A small servomotor in a robot's forearm drives a belt to the wrist and needs a mount that also sets the belt's tension. From the wrist axis, along the forearm, the motor's centre is at 90 mm and must shift 1.5 mm each way. The motor is 42 mm square with a 20 mm boss 4 mm high, and its four M3 screws, at ±17 mm, come through from the rear and stand 4 mm out of its face. The aluminium fork it mounts on has a flat land from 37.3 to 50 mm, with two M4 threads at 45 mm, 21 mm either side of the centre line. The way in is 54 mm wide. The pulley starts 5.5 mm above the motor's face. The motor gives off about 20 W, which must leave through the fork. We need 1,000 a year.

A flat plate does all of this: the motor hangs under one end and the other is screwed to the fork. Two slots, 4.5 mm wide and 7.5 mm long, let it slide the 1.5 mm each way.

The thickness is 5 mm. It takes the whole 4 mm boss in a reamed 20 mm hole, gives the M3 screws thread over the whole 4 mm that they stand out, and stays 0.5 mm under the pulley. The width is 51 mm, for 1.5 mm of room each side on the way in. The length runs from 39 mm to the motor's far edge at 111 mm.

The width also serves the heat. Between motor and land lie 19 mm of plate with a section of 255 mm². At 167 W/(m K) that is 0.45 K/W, or 9 K at 20 W, before the joints. The plate therefore stays bare 6061, as an anodised layer would hinder heat and earthing. It is laser cut, then reamed and tapped in a jig.

The part in build123d (millimetres):

```python
"""Motor plate 5."""

from collections import namedtuple
from dataclasses import dataclass
from build123d import *

LEAD_IN = 0.4
PITCH = {2.5: 0.45, 3: 0.5, 4: 0.7, 5: 0.8, 6: 1, 8: 1.25, 10: 1.5, 12: 1}  # M12 is the fine thread M12 x 1
CLEAR = {2.5: 2.9, 3: 3.4, 4: 4.5, 5: 5.5, 6: 6.6, 8: 9, 12: 13.5}
Hole = namedtuple("Hole", "kind plane points d depth through above", defaults=(False, 0))
Pocket = namedtuple("Pocket", "plane at w h r depth above", defaults=(0,))
Groove = namedtuple("Groove", "plane pcd w half depth")  # an arc with round ends, half degrees to each side of the plane's x; 180 is a ring


def corners(x, y):
    return ((x, y), (-x, y), (-x, -y), (x, -y))


def level(z, way=1):
    """The plane at height z that looks up (way 1) or down."""
    return Plane((0, 0, z), (1, 0, 0), (0, 0, way))


@dataclass(frozen=True)
class Belt:
    """An HTD 3M stage from a motor that lies across the forearm to a pulley on axis 5."""
    number: int
    side: int
    teeth: int  # of the motor's pulley
    length: int
    centres: float
    plate: float  # from the wrist's middle to the motor's face
    driven: str  # the kind of pulley on axis 5

    pulley = property(lambda b: b.plate + PULLEY_AT)
    motor_at = property(lambda b: (0, b.centres))


PULLEY_AT = 5.5
BELTS = (Belt(5, -1, 28, 264, 90, 39.5, "Plain pulley"), Belt(6, 1, 40, 375, 136.4, 34, "Pulley"))
MOTOR_SQUARE, MOTOR_BOSS, MOTOR_SCREWS = 42, (20, 4), corners(17, 17)
MOUNT_W = 51
MOUNT_T = 5
MOUNT_START = 39
MOUNT_SCREWS = ((21, 45), (-21, 45))
MOUNT_SLIDE = 1.5


def ring_of(profile, plane=Plane.XY):
    """The solid that a profile of (radius, height) sweeps about the plane's normal."""
    outline = Wire.make_polygon([plane.from_local_coords((r, 0, z)) for r, z in profile])
    return Solid.revolve(Face(outline), 360, Axis(plane.origin, plane.z_dir))


def turn(profile, plane=Plane.XY, mode=Mode.ADD):
    """Revolves a profile of (radius, height) about the plane's normal."""
    with BuildSketch(Plane(plane.origin, plane.x_dir, -plane.y_dir)) as section:
        Polygon(*profile, align=None)
    revolve(section.sketch, Axis(plane.origin, plane.z_dir), mode=mode)


def drilled_depth(hole):
    """How deep the drill's full diameter goes under a blind thread or reamed hole."""
    return hole.depth + (3 * PITCH[hole.d] if hole.kind == "tap" else 1)


def core_d(hole):
    return hole.d - (PITCH[hole.d] if hole.kind == "tap" else 0.2)


def machine(*features):
    """Cuts holes, pockets and grooves."""
    for f in features:
        if isinstance(f, Groove) and f.half == 180:
            tube(f.pcd + f.w, f.pcd - f.w, -f.depth, 0, f.plane, Mode.SUBTRACT)
            continue
        if isinstance(f, Groove):
            with BuildSketch(f.plane) as arc:
                SlotArc(Edge.make_circle(f.pcd / 2, start_angle=-f.half, end_angle=f.half), f.w)
            extrude(arc.sketch, f.depth, dir=-f.plane.z_dir, mode=Mode.SUBTRACT)
            continue
        if isinstance(f, Pocket):
            slab(f.w, f.h, -f.depth, f.above, f.at, f.r, f.plane, Mode.SUBTRACT)
            continue
        r = f.d / 2
        side = [(r + LEAD_IN, f.above + 0.01), (r + LEAD_IN, 0), (r, -LEAD_IN), (r, -f.depth)] if f.kind == "seat" else [(r, f.above), (r, -f.depth)]
        if f.kind in ("tap", "ream") and not f.through:
            side += [(core_d(f) / 2, -f.depth), (core_d(f) / 2, -drilled_depth(f))]
        cutter = ring_of([(0, side[0][1]), *side, (0, side[-1][1])])
        add([cutter.moved(f.plane.location * Pos(x, y)) for x, y in f.points], mode=Mode.SUBTRACT)


def slab(w, h, z0, z1, at=(0, 0), r=0, plane=Plane.XY, mode=Mode.ADD):
    """Extrudes a rectangle with corner radius r."""
    with BuildSketch(plane.offset(z0)) as outline:
        with Locations(at):
            RectangleRounded(w, h, r) if r else Rectangle(w, h)
    extrude(outline.sketch, z1 - z0, mode=mode)


def flat_piece(outline, thickness, *features):
    with BuildPart() as piece:
        extrude(outline, thickness, dir=(0, 0, 1))
        machine(*features)
    return piece.part


def motor_plate_outline(belt):
    end = belt.centres + MOTOR_SQUARE / 2
    with BuildSketch() as outline:
        with Locations((0, (MOUNT_START + end) / 2)):
            RectangleRounded(MOUNT_W, end - MOUNT_START, 5)
        with Locations(*MOUNT_SCREWS):
            SlotCenterToCenter(2 * MOUNT_SLIDE, CLEAR[4], rotation=90, mode=Mode.SUBTRACT)
    return outline.sketch


def motor_plate_holes(belt):
    return [Hole("ream", level(MOUNT_T), (belt.motor_at,), MOTOR_BOSS[0], MOUNT_T, True), Hole("tap", level(MOUNT_T), tuple((x, y + belt.centres) for x, y in MOTOR_SCREWS), 3, MOUNT_T, True)]


def tube(outside, inside, z0, z1, plane=Plane.XY, mode=Mode.ADD):
    turn(((inside / 2, z0), (outside / 2, z0), (outside / 2, z1), (inside / 2, z1)), plane, mode)


belt = BELTS[0]

result = flat_piece(motor_plate_outline(belt), MOUNT_T, *motor_plate_holes(belt))
```
